- Closes the left end of a bench instrument's bent sheet case and is joined to it for good.
- The case is 1.5 mm aluminium 5052. Its outside, seen from the end, with depths from the middle and heights from the bench: floor line at 3 from -80 to 80; rear top at 58; deck forward to -2.8; riser down to -7 at 34; front panel at 34 out to -80.
- The case's outer bends have a radius of 3, the hollow bend at the riser's foot 1.5.
- A separate pan closes the bottom. It lies between the end walls, 0.5 short of each and level with their lower edges, so the lower edge stays straight and its outer side is exposed.
- People lift the 2 kg instrument by its ends: exposed edges need a radius of at least 1.5.
- Drips and wiping with ethanol; no gap may show.
- 500 a year.

The wall has to follow the case's section exactly and offer a soft edge to the hand. I cut it by laser from 5052-H32, the same alloy as the case, so that it welds and takes powder coat with it.

- **Outline:** the case's outside, including its 3 mm corners and the 1.5 mm hollow. The wall butts against the sheet's end, and the weld runs along a flush joint.
- **Thickness 2.5 mm:** the outer edge is dressed to a 2 mm radius, which leaves a 0.5 mm land beside the joint. In the case's own 1.5 mm sheet that radius would run out through the inner face.
- **Lower edge:** rounded to 2 mm on the outside, like the rest. The pan lies inside the wall and doesn't cover this edge, so if it were square, fingers that lift the end would meet a sharp corner instead of a radius of at least 1.5. The inner lower edge, beside the pan, stays square.

A flange bent from the case itself would need corner joints at every change of the stepped section. A flat plate has one continuous seam.

The model, in CadQuery:

```python
"""Left wall."""

import math
import cadquery as cq

DEPTH = 160
FOOT_H = 3
PANEL_Z, DECK_Z, RISER_Y, RISER_LEAN = 34, 58, -7, 10
SHELL_T, WALL_T, WALL_EDGE = 1.5, 2.5, 2


def case_outline(low):
    """The case seen from the side, down to the height low."""
    crest = RISER_Y + (DECK_Z - PANEL_Z) * math.tan(math.radians(RISER_LEAN))
    return (
        cq.Sketch()
        .polygon([
            (-DEPTH / 2, low),
            (DEPTH / 2, low),
            (DEPTH / 2, DECK_Z),
            (crest, DECK_Z),
            (RISER_Y, PANEL_Z),
            (-DEPTH / 2, PANEL_Z),
            (-DEPTH / 2, low),
        ])
        .vertices("(>Y or <X) and (not <Y)")
        .fillet(2 * SHELL_T)
        .reset()
        .vertices(cq.selectors.NearestToPointSelector((RISER_Y, PANEL_Z, 0)))
        .fillet(SHELL_T)
        .reset()
    )


outline = case_outline(FOOT_H)

plate = (
    cq.Workplane("YZ")
    .placeSketch(outline)
    .extrude(-WALL_T)
    .faces("<X")
    .edges()  # the lower one too, which the pan leaves exposed
    .fillet(WALL_EDGE)
)

result = plate
```
